A monitor arm's pole stands on this part, which rests on the desk top and reaches down behind the desk's edge to hold a clamping jaw. Measured from the pole's axis and the part's top face: the pole is 35 mm across, with three M6 threads 6 mm deep on an 18 mm circle in its foot, one of them toward the desk's edge; rubber pads 1.5 mm thick go underneath, out to 50.5 mm from the axis; the 75 mm wide jaw bears on a face 54.5 mm behind the axis, held by two M6 screws 31 mm apart on the centreline, the lower one 93 mm down, and must also fit 31 mm higher. The jaw pulls down with 1,200 N on a line 7 mm behind the axis, and the pole brings 43 N m from any side. Nothing may stand more than 65 mm behind the axis. Indoor use; 50,000 a year.

The jaw's pull bends the rear leg with 1,200 N × 49.75 mm = 60 N m. Across 75 mm of 4.5 mm sheet that is 236 MPa, so I use S355, blanked, pressed, drilled and powder-coated. In 3 mm sheet it would pass 500 MPa.

The top follows the pads with a 51 mm radius round the pole, then runs in to the jaw's 75 mm. The leg is 110 mm long, which leaves 17 mm below the lowest screw. Two ribs, 2.5 mm high, stiffen it from just below the bend to its end, and two shallow darts stiffen the bend. The ribs add stiffness, not strength: their crests lie far from the neutral axis, and through a screw hole the ribbed leg has a section modulus of only 189 mm³, against 253 mm³ for the plain strip between bend and ribs. There 60 N m makes about 316 MPa, so the crests beside the holes are the weakest place and begin to yield at about 1,350 N, 12% above the jaw's pull. The plain strip follows at about 1,800 N.

Three holes at 31 mm pitch give the jaw its two heights. All six holes are countersunk: under the plate the pads leave only 1.5 mm for screw heads, and behind the leg only the ribs stand out, to 61.5 mm.

The model, in CadQuery:

```python
"""Base bracket."""

import math
import cadquery as cq

SINK_HOLE, SINK_D = 7.5, 13.5  # seat of an ISO 10642 M6 head
BASE_T = 4.5
BASE_BEND = 4.5
BASE_R, BASE_W, BASE_BACK, BASE_DROP, BASE_CORNER = 51, 75, 59, 110, 4
JAW_PITCH = 31
RIB_H, RIB_R = 2.5, 4
BASE_RIB_Y, BASE_RIB_DROP = 22, 22
DART_Y, DART_R, DART_DEPTH = 16, 2, 1.5
JAW_BACK = BASE_BACK - BASE_T
FOOT_PCD = 18


def rib(t):
    """A pressed rib as seen t above the sheet's hollow side: round nose at the origin, running along -y."""
    flank = math.acos(1 - RIB_H / (2 * RIB_R + BASE_T))
    foot = (2 * RIB_R + BASE_T) * math.sin(flank)

    def crest(angle):
        return ((RIB_R + t) * math.sin(angle), RIB_H - RIB_R + (RIB_R + t) * math.cos(angle))

    half = (
        cq.Workplane("XZ")
        .moveTo(0, t + RIB_H)
        .threePointArc(crest(flank / 2), crest(flank))
        .tangentArcPoint((foot, t), relative=False)
        .lineTo(foot, t - 1)
        .lineTo(0, t - 1)
        .close()
    )
    run = half.extrude(BASE_DROP).mirror("YZ", union=True)
    end = half.toPending().revolve(180, (0, 0, 0), (0, 1, 0))
    return run.union(end)


def dart(t, radius, depth, y):
    """A dart that stiffens the bend at y, as seen t outside the sheet's inner face."""
    apex = (BASE_BEND + BASE_T - depth + radius) / math.sqrt(2) - BASE_BEND
    plane = cq.Plane((JAW_BACK + apex, y, apex - BASE_T), (1, 0, 1), (-1, 0, 1))
    return cq.Workplane(plane).circle(radius + BASE_T - t).extrude(BASE_W / 2, both=True)


def base_form(t):
    """All that lies inside the base bracket's L, up to t above its inner face."""
    reach = 1.3 * BASE_DROP
    form = (
        cq.Workplane("XY", origin=(JAW_BACK + t - reach, -BASE_W, t - BASE_T - reach))
        .box(reach, 2 * BASE_W, reach, centered=False)
        .edges(">X and >Z")
        .fillet(BASE_BEND + t)
    )
    for y in (-BASE_RIB_Y, BASE_RIB_Y):
        place = cq.Location(cq.Plane((JAW_BACK, y, -BASE_RIB_DROP), (0, 1, 0), (1, 0, 0)))
        form = form.union(cq.Workplane(obj=rib(t).val().moved(place)))
    for y in (-DART_Y, DART_Y):
        form = form.cut(dart(t, DART_R, DART_DEPTH, y))
    return form


# outline from above: a round end about the origin, with tangents to the back's sides
side_x, half_w = JAW_BACK - 2 * BASE_BEND, BASE_W / 2
touch_angle = math.atan2(half_w, side_x) + math.acos(BASE_R / math.hypot(side_x, half_w))
touch_x, touch_y = BASE_R * math.cos(touch_angle), BASE_R * math.sin(touch_angle)

base = (
    cq.Workplane("XY", origin=(0, 0, -BASE_DROP))
    .moveTo(touch_x, touch_y)
    .lineTo(side_x, half_w)
    .lineTo(BASE_W, half_w)
    .lineTo(BASE_W, -half_w)
    .lineTo(side_x, -half_w)
    .lineTo(touch_x, -touch_y)
    .threePointArc((-BASE_R, 0), (touch_x, touch_y))
    .close()
    .extrude(BASE_DROP)
    .edges("|X")
    .edges("<Z")
    .fillet(BASE_CORNER)
    .intersect(base_form(BASE_T))
    .cut(base_form(0))
)
base = (
    base.copyWorkplane(cq.Workplane("YZ", origin=(BASE_BACK, 0, 0)))
    .pushPoints([(0, -n * JAW_PITCH) for n in (1, 2, 3)])
    .cskHole(SINK_HOLE, SINK_D, 90, 2 * BASE_T)
)
base = (
    base.copyWorkplane(cq.Workplane(cq.Plane((0, 0, -BASE_T), (1, 0, 0), (0, 0, -1))))
    .polarArray(FOOT_PCD / 2, 0, 360, 3)
    .cskHole(SINK_HOLE, SINK_D, 90, 2 * BASE_T)
)

result = base
```
